A coloured pupil closes each eye of the toy robot. It is ornament only and no light has to pass.

It sits in a ring with an 8.8 mm bore, 1.5 mm deep. The bore's floor is a ledge that leaves a 7.6 mm hole in the middle, open behind. The pupil should look domed and stand a little out of the ring, by 1.5 mm at most.

It is pushed in once at assembly and must then resist a child's fingernail. No glue. The front must be free of moulding marks, as it is the first thing a customer looks at. We build 200,000 robots a year with two eyes each, so 400,000 pupils.

The clean front decides the moulding: a pin gate feeds the middle of the back, where the ring is hollow. Its stub touches nothing and stays out of sight.

ABS in the pupil's own colour needs no paint. The straight edge is 1.2 mm high, so it ends 0.3 mm below the ring's face and gives a fingernail little to catch. From there a dome rises to 2.2 mm, 0.7 mm proud of the ring.

The body is 0.06 mm smaller than the bore. Six ribs, 0.9 mm wide and drawn 1 mm long, of which the lead-in leaves 0.8 mm at full height, stand 0.05 mm over the bore's diameter and do the holding. Six of them centre a disc that is much wider than it is deep. If the fit proves loose or tight, only the ribs' grooves in the tool are changed. A lead-in on the back edge starts it square.

The model, in build123d:

```python
"""Eye lens."""

from build123d import *

CRUSH, EASE = 0.05, 0.06  # push fits, 20 to 30 N: tight across short ribs, which are trimmed in the tool, and easy between them
RIB_W, RIB_L = 0.9, 1
LEAD_IN = 0.3
LENS_D = 8.8
LENS_EDGE = 1.2
DOWN = (Align.CENTER, Align.CENTER, Align.MAX)


def level(z):
    return Plane.XY.offset(z)


def ribbed(hole, count=3):
    """The section of a pin that is pushed into this hole."""
    with BuildSketch(mode=Mode.PRIVATE) as section:
        Circle((hole - EASE) / 2)
        with PolarLocations(hole / 2, count, 90):
            Rectangle(RIB_W, RIB_W)
        Circle((hole + CRUSH) / 2, mode=Mode.INTERSECT)
    return section.sketch


def ribbed_peg(hole, length, count=3, ribs=(0,), rib_length=RIB_L):
    """Stands down from z = 0, with a lead-in at its tip; ribs: how far down each ring of ribs begins."""
    r = (hole + CRUSH) / 2
    with BuildPart(mode=Mode.PRIVATE) as peg:
        Cylinder((hole - EASE) / 2, length, align=DOWN)
        with BuildSketch(*[level(-start) for start in ribs]):
            add(ribbed(hole, count))
        extrude(amount=-rib_length)
        revolve(turned((r - LEAD_IN - 0.1, -length), (r + 0.1, -length), (r + 0.1, LEAD_IN + 0.2 - length)), Axis.Z, mode=Mode.SUBTRACT)
    return peg.part


def turned(*points):
    """A half section of (radius, z) points, to be revolved about z."""
    with BuildSketch(Plane.XZ, mode=Mode.PRIVATE) as section:
        Polygon(*points, align=None)
    return section.sketch


r, crown = (LENS_D - EASE) / 2 - 0.02, 2.2
with BuildPart() as lens:
    with BuildSketch(Plane.XZ):
        with BuildLine():
            Polyline((0, crown), (0, LENS_EDGE), (r, LENS_EDGE))
            TangentArc((0, crown), (r, LENS_EDGE), tangent=(1, 0))
        make_face()
    revolve(axis=Axis.Z)
    with Locations((0, 0, LENS_EDGE)):
        add(ribbed_peg(LENS_D, LENS_EDGE, 6))

result = lens.part
```
